Needed: the fixed conductor between a fuse tag and the moving blades of a 63 A switch pole. Measure forward and up from the rotor's axis; sideways from the pole's middle plane.
1. The fuse tag lies flat, facing forward, 41.3 forward. Its M5 bolt is 36.5 up and is undone at every fuse change.
2. The blades close from both sides onto the middle plane, on a line 45° up and forward, with beads 22.5 mm from the axis. Off the contact the beads stand 1.7 mm apart; they should be opened to about 2.3 mm. They arrive sideways to that line, over either edge.
3. The rotor drum has a radius of 16.
4. The pole's front wall, 37 to 39 forward, is open from 18.4 to 27.1 up, 3.2 to either side of the middle plane. Behind the fuse bolt it has a 9 mm through hole, with room for a nut.
5. In front of the wall there is 11 mm to either side.
6. 63 A continuous, beside a fuse that gives off 7.5 W.
7. 180,000 a year.

One strip of copper does the whole path, pierced, trimmed and bent in a progressive die, then silver plated.

At 2.28 mm thick it opens the beads as asked. The tongue is 8 mm wide: 63 / 18.2 = 3.5 A/mm². Both edges are ground to a bevel, 2.2 mm wide at 21°, so the beads climb instead of striking an edge. Beside the bevels about 14.5 mm² remain, or 4.3 A/mm² over a short length. The tongue ends at radius 18.5, clear of the drum.

An 8.5 mm wide root passes the wall's opening, and a single bend of 2 mm radius turns the strip flat behind the fuse tag. That flag is 16.9 mm wide, which gives the fuse's heat some surface.

M5 in 2.28 mm of copper would have under three threads and wear out with fuse changes, so a 6.4 mm hole takes a steel clinch nut.

CAD program (build123d, mm):

```python
"""Fuse contact. X up, Y forward, Z sideways; the origin is in the pole's middle plane, 37 forward of the rotor's axis and 18.5 above it."""

from math import radians, tan
from build123d import *

DRAFT = 0.6
FUSE_CENTRES = 73
PAD_X = 39
CONTACT_R, TONGUE_W, STRIP_T, BEND_R = 22.5, 8, 2.28, 2
LEADS, LEAD_R = {45: (2.2, 21), 135: (3.2, 15)}, (17, 27)  # width and angle of the bevels that the beads climb, listed by the tongue's direction, here 45°; ground, not coined
CUT = Mode.SUBTRACT
SIDES = (1, -1)


def radial(angle, r, offset, *radius):
    """A corner at r along the ray at this angle, offset to its left."""
    return (*tuple(Vector(r, offset).rotate(Axis.Z, angle))[:2], *radius)


def outline(corners):
    """A face from corners (x, y) or (x, y, radius)."""
    with BuildSketch() as sketch:
        Polygon([c[:2] for c in corners], align=None)
        for x, y, radius in (c for c in corners if len(c) == 3):
            fillet(sketch.vertices().sort_by_distance((x, y, 0))[0], radius)
    return sketch.face()


def pad(shape, z0, z1, mode=Mode.ADD, taper=DRAFT):
    """A pad or pocket from z0 that narrows toward z1 by its draft."""
    face = outline(shape) if isinstance(shape, list) else shape
    solid = Solid.extrude(Pos(Z=z0) * face, (0, 0, z1 - z0))
    walls = [f for f in solid.faces() if abs(f.normal_at().Z) < 0.5]
    add(solid.draft(walls, Plane((0, 0, z0), z_dir=(0, 0, z1 - z0)), taper) if taper else solid, mode=mode)


def across(corners, x0, x1, mode=Mode.ADD):
    """A profile in (y, z), extruded from x0 to x1."""
    add(Solid.extrude(Plane.YZ.offset(x0) * outline(corners), (x1 - x0, 0, 0)), mode=mode)


def rod(d, y, z, x0, x1, mode=Mode.ADD):
    """A pin or hole along X."""
    add(Solid.make_cylinder(d / 2, abs(x1 - x0), Plane((x0, y, z), z_dir=(x1 - x0, 0, 0))), mode=mode)


FUSE_BEND = Location((PAD_X - BEND_R, 18.5), -90) * Rot(Y=180)
ROOT_W, FLAG_Z, FLAG_W, RELIEF = 8.5, STRIP_T / 2 + BEND_R, 10.4, 2.4
NUT_X, NUT_HOLE = FUSE_CENTRES / 2 - 18.5, 6.4
FLAG = [(0, FLAG_W, 1.2), (0, FLAG_Z), (ROOT_W, FLAG_Z), (ROOT_W + RELIEF, FLAG_Z, 1.1)]
FUSE_FLAG = FLAG + [(ROOT_W + RELIEF, -6.5, 1.2), (NUT_X + 7, -6.5, 1.2), (NUT_X + 7, FLAG_W, 1.2)]


def tongue(angle, bend):
    """The tongue's corners, from the far end of the bend round to its start."""
    w, tip = TONGUE_W / 2 * (1 if angle < 90 else -1), CONTACT_R - TONGUE_W / 2
    knees = (34.2, 30.2) if angle < 90 else (30.6, 34.6)
    corners = [radial(angle, knees[0], w, 1.2), radial(angle, tip, w, 3.5), radial(angle, tip, -w, 3.5), radial(angle, knees[1], -w, 1.2)]
    return [(ROOT_W, 0), *((*tuple((bend.inverse() * Pos(x, y)).position)[:2], r) for x, y, r in corners), (0, 0)]


def fixed_contact(angle, bend, flag):
    width, slope = LEADS[angle]
    flat, run = TONGUE_W / 2 - width, width + 0.5
    bevel = [(flat, STRIP_T / 2), (flat + run, STRIP_T / 2), (flat + run, STRIP_T / 2 - run * tan(radians(slope)))]
    with BuildPart() as contact:
        pad(tongue(angle, bend), -STRIP_T / 2, STRIP_T / 2, taper=0)
        revolve(contact.faces().sort_by(Axis.Y)[-1], Axis((0, 0, FLAG_Z), (1, 0, 0)), 90)
        with Locations(Rot(X=90)):
            pad(flag, -BEND_R, -BEND_R - STRIP_T, taper=0)
        with Locations([bend.inverse() * Rot(Z=angle) * Rot(X=a) for a in (0, 180)]):
            for s in SIDES:
                across([(s * y, z) for y, z in bevel], *LEAD_R, CUT)
    return contact.part


with BuildPart() as contact:
    add(fixed_contact(45, FUSE_BEND, FUSE_FLAG))
    with Locations(Pos(NUT_X) * Rot(Z=90)):
        rod(NUT_HOLE, 0, 0, 1, 6, CUT)

result = contact.part
```
